A small servo motor drives a furnace's lift through a reducer. It stands upright above the reducer, shaft down, on a stand that this brief describes. Datum: the reducer's axis, at the top face of the plate below.

- Motor's mounting face: 58 mm up. It has a 30 mm pilot, 2.5 mm long, and four M4 screws on a 46 mm circle.
- A tubular guard, 30 mm outside, surrounds the coupling. It is pressed into the stand from below and ends 3 mm under the motor's face.
- A key must reach the coupling's upper clamp screw from the side.
- The plate has M6 screws from below, 7 mm to each side and 52 mm ahead, and 4.02 mm dowel holes 18 mm to each side on the same line.
- The motor weighs 0.48 kg and gives 0.48 N m at peak.
- Shafts must stay in line, also after the motor has been changed.
- 30 a year.

The loads are tiny, so access and alignment give the shape: an upright wall at the front with a shelf over the coupling, open on three sides for the key. It is milled from a block of 6061-T6, 46 mm wide. A welded or folded stand would have to be machined afterwards to bring shelf and foot parallel.

The shelf is 8 mm thick because two things share its 30 mm bore. The motor's pilot uses the upper 3 mm and the guard is pressed into the lower 5 mm. Both therefore sit on the same axis.

The wall is 12 mm thick, which leaves 3 mm on either side of the M6 threads in its foot. An 11 mm radius stiffens the inner corner and suits a 20 mm cutter.

Two dowels pressed into the foot, 36 mm apart, fix its position. Peak torque loads them with only 0.48 N m / 0.036 m = 13 N, so their work is to bring the stand back into line.

The part in build123d (millimetres):

```python
"""Servo stool."""

import math
from build123d import *

RIGHT, LEFT, BACK, FRONT, UP, DOWN = (Vector(v) for v in ((1, 0, 0), (-1, 0, 0), (0, 1, 0), (0, -1, 0), (0, 0, 1), (0, 0, -1)))
CUT, SIDES = Mode.SUBTRACT, (-1, 1)
PORTAL_TOP = 1685
SERVO_PILOT = 30
LEAD_IN = 0.5
LIFT_Y = 203
DOWEL_SEAT = 3.98
DOWEL_ROOM = 10
SERVO_Z, SERVO_PCD, SERVO_STOOL_Y, SERVO_STOOL_X = 1755, 46, 145, 23
FORK_T = 12
HEAD_TOP = PORTAL_TOP + FORK_T
PITCH = {3: 0.5, 4: 0.7, 5: 0.8, 6: 1, 8: 1.25, 12: 1.75}


def at(origin, up=UP, x=None):
    """The place at origin whose z axis points along up."""
    return Location(Plane(origin, x_dir=x, z_dir=up))


def polar(r, angle, z=0):
    return Vector(r * math.cos(math.radians(angle)), r * math.sin(math.radians(angle)), z)


def bolt_circle(d, z=0, angles=(45, 135, 225, 315)):
    return [polar(d / 2, angle, z) for angle in angles]


def drill(d, points, way, depth):
    with Locations(*[at(p, way) for p in points]):
        Cylinder(d / 2, depth, align=(Align.CENTER, Align.CENTER, Align.MIN), mode=CUT)


def tap(d, points, way, depth):
    """Blind threads; the core hole runs three pitches further."""
    drill(d, points, way, depth)
    drill(d - PITCH[d], points, way, depth + 3 * PITCH[d])


def bored_seat(d, mouth, way, depth):
    """A bore that takes a pilot or a bearing, with its lead-in."""
    drill(d, [mouth], way, depth)
    with Locations(at(mouth, way)):
        Cone(d / 2 + LEAD_IN, d / 2, LEAD_IN, align=(Align.CENTER, Align.CENTER, Align.MIN), mode=CUT)


def outline(points):
    """A face through corners (u, v) or (u, v, radius)."""
    face = Face(Wire.make_polygon([p[:2] for p in points]))
    for u, v, radius in (p for p in points if len(p) == 3):
        face = face.fillet_2d(radius, [min(face.vertices(), key=lambda c: math.hypot(c.X - u, c.Y - v))])
    return face


def prism(face, axis, span, mode=Mode.ADD):
    """Extrudes a face along an axis; its u and v are y, z for "X", x, z for "Y" and x, y for "Z"."""
    plane, way = {"X": (Plane.YZ, RIGHT), "Y": (Plane.XZ, BACK), "Z": (Plane.XY, UP)}[axis]
    extrude(face.moved(Location(way * span[0]) * plane.location), amount=span[1] - span[0], dir=way, mode=mode)


SERVO_STOOL_SCREWS, SERVO_STOOL_DOWELS = ([(s * x, SERVO_STOOL_Y + 6) for s in SIDES] for x in (7, 18))

high, front = SERVO_Z - HEAD_TOP, SERVO_STOOL_Y - LIFT_Y
with BuildPart() as stool:
    prism(outline([(front, 0), (front + 12, 0), (front + 12, high - 8, 11), (34, high - 8), (34, high), (front, high, 2)]), "X", (-SERVO_STOOL_X, SERVO_STOOL_X))
    bored_seat(SERVO_PILOT, (0, 0, high), DOWN, 8)  # pilot of a 40 mm servo flange
    drill(4, bolt_circle(SERVO_PCD, high), DOWN, 8)
    tap(6, [(x, y - LIFT_Y, 0) for x, y in SERVO_STOOL_SCREWS], UP, 14)
    drill(DOWEL_SEAT, [(x, y - LIFT_Y, 0) for x, y in SERVO_STOOL_DOWELS], UP, DOWEL_ROOM)

result = stool.part
```
